This shaft links motor, gear, brake and encoder in the shoulder joint. It runs at 3,000 rpm with 3.6 N m at peak. The gear pushes it with 160 N either way.

Positions in mm from the wave generator's rear face, positive toward the brake:

- 25 × 37 × 7 bearing at −51.2 to −44.2, free to float.
- Wave generator: bore 29 mm from −28 to 0; six M3 threads on a 35.5 mm circle, and a 3 mm pin hole midway between two of them.
- Magnet ring: bore 51 mm, 1.5 to 28.5, bonded. The stator core lies at 3.5 to 26.5, and the shaft goes in from the brake's side.
- Second 25 × 37 × 7 bearing at 30 to 37, which takes the thrust.
- Brake disc: 24 mm bore with two flats 22.5 apart, from 40.5; it must slide 0.7 mm toward the bearing.
- Encoder hub: 24 mm bore, 57 to 64, held by a set screw.

A slowly turning cable tube, 18 mm outside, passes through. 1,000 a year.

Everything sits on one axis, so the shaft is turned from tempered 42CrMo4 bar, with a 19 mm bore that clears the tube by 0.5 mm all round.

The magnets pull hard once they near the stator. A 28 mm long nose therefore enters the wave generator first: once its full diameter is guided, the magnets are still 1.5 mm above the stator core. A collar then stops on the generator's face.

Six M3 screws pass through the hub. By friction, 3.6 N m needs only 3.6 / (6 × 0.15 × 0.01775) = 225 N from each. A pin sets the angle.

The rear bearing sits between a 1 mm shoulder and a circlip, which take the thrust both ways. The front seat has a shoulder on one side only, so that bearing floats.

Behind the circlip the shaft steps down to just under 24 mm, 0.7 mm before the disc's hub. Two flats drive the disc and take the encoder's set screw. They leave 1.7 mm of wall, the thinnest place.

CAD program (CadQuery, mm):

```python
"""Shoulder motor shaft. z points toward the brake; the wave generator's rear face, the brief's zero, lies at z = -14."""

import cadquery as cq

CLEAR = {2: 2.4, 2.5: 2.9, 3: 3.4, 4: 4.5, 5: 5.5, 6: 6.6, 8: 9}  # ISO 273 medium
PIN_ROOM = 2
PLATE_T, BEARING_W, CIRCLIP_T, ENCODER_H = 8, 7, 1.2, 9
DISC_FLOAT = 0.7  # from the lifted brake disc's hub to the shaft's shoulder: 0.2 to close, the rest for wear
PRESS = -0.02
DOWEL_PRESS = 3 + PRESS

out, deck = 68, 16  # to the output seam
length, hollow_r = 52, 14.5  # reducer
rotor_r = 25.5  # motor
screw, hub, hub_bolt_r, nose = 3, 23.5, 17.75, 28
stem_r, bore_r, groove_r = 12.5, 9.5, 11.95  # bearing 6805, DIN 471 groove
brake_h = 19

# Levels along the axis
face_z = 2 - out  # reducer's output face
input_z = face_z + length
rotor_z = input_z + 1.5
hub_z = input_z + hub  # back of the rotor's hub
plate_top = deck + PLATE_T
clip_z = deck + BEARING_W  # back of the ball bearing
front_z = face_z + 0.8  # the shoulder's second ball bearing
disc_z = plate_top + 2.5
step_z = disc_z - DISC_FLOAT  # the shaft's shoulder
brake_top = plate_top + brake_h
encoder_top = brake_top + ENCODER_H
shaft_end = encoder_top - 2


def chamfered(points):
    """The corners of a profile in which a third number breaks that corner."""
    corners = []
    for before, p, after in zip(points[-1:] + points[:-1], points, points[1:] + points[:1]):
        if len(p) == 3:
            here = cq.Vector(p[0], p[1])
            for q in (before, after):
                corner = here + (cq.Vector(q[0], q[1]) - here).normalized() * p[2]
                corners.append((corner.x, corner.y))
        else:
            corners.append(p)
    return corners


def shaft_profile():
    """The nose enters the wave generator before the magnets reach the stator. Then collar, rotor seat, bearing seat, circlip groove, and the seat of brake and encoder."""
    low, collar, pilot, hub_r, groove = input_z - nose, rotor_r + 2.5, hollow_r - 0.015, rotor_r - 0.015, clip_z + CIRCLIP_T + 0.1
    # it runs on into a bearing in the output ring
    tip = [(bore_r, front_z, 0.3), (stem_r, front_z, 0.5), (stem_r, front_z + BEARING_W), (stem_r + 1, front_z + BEARING_W),
           (stem_r + 1, low), (pilot, low + 1)]
    return [*tip, (pilot, input_z), (collar, input_z, 0.4), (collar, rotor_z), (hub_r, rotor_z), (hub_r, hub_z, 0.5),
            (stem_r + 1, hub_z), (stem_r + 1, deck), (stem_r, deck), (stem_r, clip_z), (groove_r, clip_z),
            (groove_r, groove), (stem_r, groove), (stem_r, step_z), (stem_r - 0.52, step_z),
            (stem_r - 0.52, shaft_end, 0.5), (bore_r, shaft_end, 0.3)]


# From the shaft's axis to the two flats that drive the brake's hub and take the encoder's set screw.
flat_at = stem_r - 1.25
flat = cq.Workplane("XY", origin=(flat_at - 0.02, 0, step_z)).box(3, 20, 30, centered=(False, True, False))

result = (
    cq.Workplane("XZ")
    .polyline(chamfered(shaft_profile()))
    .close()
    .revolve(360, (0, 0, 0), (0, 1, 0))
    # hub holes
    .copyWorkplane(cq.Workplane("XY", origin=(0, 0, hub_z)))
    .polarArray(hub_bolt_r, 30, 360, 6)
    .hole(CLEAR[screw])
    .cut(flat)
    .cut(flat.rotate((0, 0, 0), (0, 0, 1), 180))
    # hub dowel
    .copyWorkplane(cq.Workplane("XY", origin=(0, 0, input_z)))
    .moveTo(hub_bolt_r, 0)
    .circle(DOWEL_PRESS / 2)
    .cutBlind(7 + PIN_ROOM)
)
```
